Please design the wheel that a steel worm turns to raise a small lift. It drives a 4 mm steel cross shaft and must run quietly with little grease, indoors. One a year.

The worm is single-start and right-hand, module 0.8, with a pitch diameter of 10 mm and a lead angle of 4.6°. Its axis stands 25 mm from the shaft's and square to it. The shaft runs in two cheeks whose inner faces are 20 mm apart, with the worm midway between them. Collars on the shaft, outside the cheeks, leave it 0.1 mm of end play each way. A beam stands 22 mm from the shaft's axis. On one side of the wheel a block behind the beam comes to 12 mm from that axis and to 4.8 mm from the wheel's middle plane.

The shaft needs 0.33 N m in normal lifting and 0.61 N m at the drive's current limit. The load pulls on the wheel even at rest, so it must not slip on the shaft.

A centre distance of 25 mm less the worm's 5 mm radius leaves a 20 mm pitch radius, which at module 0.8 is 50 teeth. The outside radius of 20.8 mm clears the beam, and the 7 mm face passes the block with 1.3 mm to spare.

Acetal runs well on steel with little grease. At 0.61 N m the tooth force is 0.61 / 0.020 = 31 N. Over a 7 mm face with a form factor of 0.4 that bends a tooth at 14 MPa, well within acetal's strength.

The blank is turned with its bore in one chucking, then hobbed as a plain helical wheel at 4.6°. A throated wheel would touch over more area, but this load does not need it.

A set screw would creep loose in plastic. A 1.5 mm cross pin passes through the 12 mm hub and the shaft instead, and bears on the hub with about 13 MPa. The hub is 19.4 mm long and stands 0.3 mm clear of each cheek; the pin and the shaft's collars keep the wheel centred.

The part in CadQuery (millimetres):

```python
"""Worm wheel. A plain helical wheel at the worm's lead angle."""

from math import acos, atan, cos, degrees, pi, radians, sin, tan
import cadquery as cq

PLAY = 0.3
PIN = 4
MODULE = 0.8
WHEEL_TEETH = 50
WORM_PITCH_D = 10
BACKLASH = 0.06
GEAR_FACE = 7
WORM_WHEEL_R = MODULE * WHEEL_TEETH / 2
WORM_LEAD_ANGLE = round(degrees(atan(MODULE / WORM_PITCH_D)), 1)
CROSS_PIN, CROSS_PIN_X = 1.5, 6.6  # through hub and shaft: diameter, distance from the wheel's middle plane
CHEEK_X = (10, 16)


def toward(point, length, angle):
    return point[0] + length * cos(radians(angle)), point[1] + length * sin(radians(angle))


def involute_teeth(plane, module, teeth, backlash):
    """A 20 degree involute gear's section with a tooth on +x."""
    pitch = module * teeth / 2
    base, root, tip = pitch * cos(radians(20)), pitch - 1.25 * module, pitch + module
    involute = lambda r: tan(acos(base / r)) - acos(base / r)
    half = lambda r: degrees((pi * module - 2 * backlash) / (4 * pitch) + involute(pitch) - involute(max(r, base)))
    radii = [max(base, root) + (tip - max(base, root)) * k / 4 for k in range(5)]
    gear = plane.moveTo(*toward((0, 0), root, -half(root)))
    for k in range(teeth):
        angle = 360 * k / teeth
        rising, falling = [[toward((0, 0), r, angle + s * half(r)) for r in radii] for s in (-1, 1)]
        gear = (
            gear.spline(rising[1:], includeCurrent=True)
            .threePointArc(toward((0, 0), tip, angle), falling[-1])
            .spline(falling[-2::-1], includeCurrent=True)
            .threePointArc(
                toward((0, 0), root, angle + 180 / teeth),
                toward((0, 0), root, angle + 360 / teeth - half(root)),
            )
        )
    return gear.close()


WHEEL_HUB = (12, CHEEK_X[0] - PLAY)

twist = degrees(GEAR_FACE * tan(radians(WORM_LEAD_ANGLE)) / WORM_WHEEL_R)
section = involute_teeth(cq.Workplane("XY", origin=(0, 0, -GEAR_FACE / 2)), MODULE, WHEEL_TEETH, BACKLASH)
wheel = section.twistExtrude(GEAR_FACE, twist).rotate((0, 0, 0), (0, 0, 1), -twist / 2)
hub = cq.Workplane("XY").circle(WHEEL_HUB[0] / 2).extrude(WHEEL_HUB[1], both=True)
bore = cq.Workplane("XY").circle(PIN / 2).extrude(2 * WHEEL_HUB[1], both=True)
cross_pin = (
    cq.Workplane("YZ")
    .center(0, CROSS_PIN_X)
    .circle(CROSS_PIN / 2)
    .extrude(WHEEL_HUB[0], both=True)
)

result = wheel.union(hub).cut(bore).cut(cross_pin)
```
